- Guards the turning nut under a robot's arm, round its tool shaft. Datum: tool axis, z = 0 on the arm's underside, a round boss of 90 mm.
- Fixed bearing: flange 86 mm across, z 0 to -7; body 66 mm, down to -19. Four screw heads, 8.5 mm across, on a 75 mm circle from 45°, reach -12.
- M4 threads in the boss at x = ±39.5, reached through holes in the bearing's flange.
- Turning nut: 52 mm across to z -20, then 42 mm to -66; a 36 mm buffer on its end reaches -76.
- A shaft collar, 45 mm over its screw, rises from below to the buffer.
- Grippers come up to z -86; stay above -84.
- Knocked by tools and hands; indoors.
- 1,500 a year.

The cover has to follow the nut closely, because grippers come up right beneath it. A stepped sleeve does that: 92 mm across round the bearing's flange, then 56 mm from z = -22 down to -80. Walls of 2 mm leave at least 0.8 mm round the flange and 2 mm under the buffer. A 47 mm hole in the floor lets the collar through with 1 mm all round.

It is moulded in ABS, which gives a little when hit. Both steps taper by about 1°, so the core draws out upward.

The two screws stand only 39.5 mm from the axis, inside the wide step. Each gets a channel open to the outside, with a 2.5 mm floor that seats on the bearing's flange. The channel's inner wall is thinned to 1.6 mm, which keeps it at least 0.3 mm off the bearing's body. The rim ends 0.5 mm short of the boss, so the screws pull on their seats and not on the edge.

The model, in FreeCAD:

```python
"""Nose cover. z runs up the tool axis, and the boss's underside, the brief's z = 0, lies here at z = -68."""

import math
import FreeCAD as App
import Part
from FreeCAD import Vector


def tan(degrees):
    return math.tan(math.radians(degrees))


METRIC = {3: (0.5, 2.5, 3.4, 5.5, 2.5), 4: (0.7, 3.3, 4.5, 7, 3), 5: (0.8, 4.2, 5.5, 8.5, 4), 6: (1, 5, 6.6, 10, 5), 8: (1.25, 6.8, 9, 13, 6),
          10: (1.5, 8.5, 11, 16, 8), 12: (1.75, 10.2, 13.5, 18, 10)}
WALL, THIN_WALL = 2.5, 2  # small mouldings
NOSE_BOSS_BOTTOM = -68
NOSE_TOP, NOSE_STEP, NOSE_BOTTOM, NOSE_TOP_D, NOSE_TUBE_D, NOSE_HOLE = NOSE_BOSS_BOTTOM - 0.5, -90, -148, 92, 56, 47
NOSE_FILLET = THIN_WALL / 2  # radius of its inside corners
NOSE_CHANNEL, NOSE_CHANNEL_WALL = 8.6, 1.6  # the screws' recesses; their walls are thinned to pass the spline nut's bearing
NUT_FLANGE_THICK = 7
NOSE_COVER_SCREWS = [(-39.5, 0), (39.5, 0)]


def rod(diameter, low, high, x=0, y=0):
    return Part.makeCylinder(diameter / 2, high - low, Vector(x, y, low))


def cone(low, high, diameter, draft):
    """A drafted boss, with that diameter at its top."""
    return Part.makeCone(diameter / 2 + (high - low) * tan(draft), diameter / 2, high - low, Vector(0, 0, low))


def rounded_profile(corners):
    """A face in the XZ plane from corners (x, z, radius)."""
    points = [Vector(x, 0, z) for x, z, radius in corners]
    stops = []
    for i, (x, z, radius) in enumerate(corners):
        point = points[i]
        if not radius:
            stops.append((point, None, point))
            continue
        back = (points[i - 1] - point).normalize()
        ahead = (points[(i + 1) % len(points)] - point).normalize()
        half = back.getAngle(ahead) / 2
        middle = (back + ahead).normalize()
        reach = radius / math.tan(half)
        stops.append((point + back * reach, point + middle * (radius / math.sin(half) - radius), point + ahead * reach))
    edges = []
    for i, (start, middle, end) in enumerate(stops):
        if middle is not None:
            edges.append(Part.Arc(start, middle, end).toShape())
        edges.append(Part.LineSegment(end, stops[(i + 1) % len(stops)][0]).toShape())
    return Part.Face(Part.Wire(edges))


def slot(left, right, y, z, radius):
    """The outline of a slot along x, between those centres."""
    a, b = Vector(left, y - radius, z), Vector(right, y - radius, z)
    c, d = Vector(right, y + radius, z), Vector(left, y + radius, z)
    return Part.Wire([
        Part.LineSegment(a, b).toShape(),
        Part.Arc(b, Vector(right + radius, y, z), c).toShape(),
        Part.LineSegment(c, d).toShape(),
        Part.Arc(d, Vector(left - radius, y, z), a).toShape(),
    ])


NOSE_SEAT = NOSE_BOSS_BOTTOM - NUT_FLANGE_THICK


def nose_channels(inside):
    """Open to the outside, for the two screws; or, from inside, as they stand into the sleeve."""
    top, wall = (NOSE_SEAT, NOSE_CHANNEL_WALL) if inside else (NOSE_SEAT - WALL, 0)
    bottom = NOSE_STEP - 1
    radius = NOSE_CHANNEL / 2 + wall
    channels = []
    for x, y in NOSE_COVER_SCREWS:
        left, right = sorted((x, x + math.copysign(16, x)))
        channel = Part.makeLoft([slot(left, right, y, top, radius),
                                 slot(left, right, y, bottom, radius + (top - bottom) * tan(1.5))], True, True)
        rim = [e for e in channel.Edges if e.CenterOfMass.z > top - 0.01]
        channels.append(channel.makeFillet((NOSE_CHANNEL_WALL + wall) / 2, rim))
    return channels


def nose_body(wall=0):
    """The stepped sleeve as one solid; with a wall, the room inside."""
    wide, tube, step = NOSE_TOP_D / 2 - wall, NOSE_TUBE_D / 2 - wall, NOSE_STEP + wall
    profile = rounded_profile([
        (0, NOSE_BOTTOM + wall, 0),
        (tube - 0.6, NOSE_BOTTOM + wall, 3 - wall),
        (tube + 0.5, step, NOSE_FILLET + wall),
        (wide - 0.5, step, 5 - wall),
        (wide, NOSE_TOP, 0),
        (0, NOSE_TOP, 0),
    ])
    sleeve = profile.revolve(Vector(0, 0, 0), Vector(0, 0, 1), 360)
    channels = nose_channels(wall > 0)
    body = sleeve.cut(channels)

    # The channels' mouths: the edges that lie both on the sleeve's skin and on a channel's
    mouths = []
    for edge in body.Edges:
        middle = Part.Vertex(edge.valueAt((edge.FirstParameter + edge.LastParameter) / 2))
        if (middle.distToShape(sleeve.Shells[0])[0] < 0.01
                and any(middle.distToShape(channel.Shells[0])[0] < 0.01 for channel in channels)):
            mouths.append(edge)
    body = body.makeFillet(NOSE_FILLET, mouths)

    if not wall:
        body = body.cut([rod(METRIC[4][2], NOSE_SEAT - WALL, NOSE_SEAT, x, y) for x, y in NOSE_COVER_SCREWS])
        body = body.cut(cone(NOSE_BOTTOM, NOSE_BOTTOM + 2, NOSE_HOLE, 2))
    return body


nose = nose_body().cut(nose_body(THIN_WALL))

result = nose
Part.show(result)
```
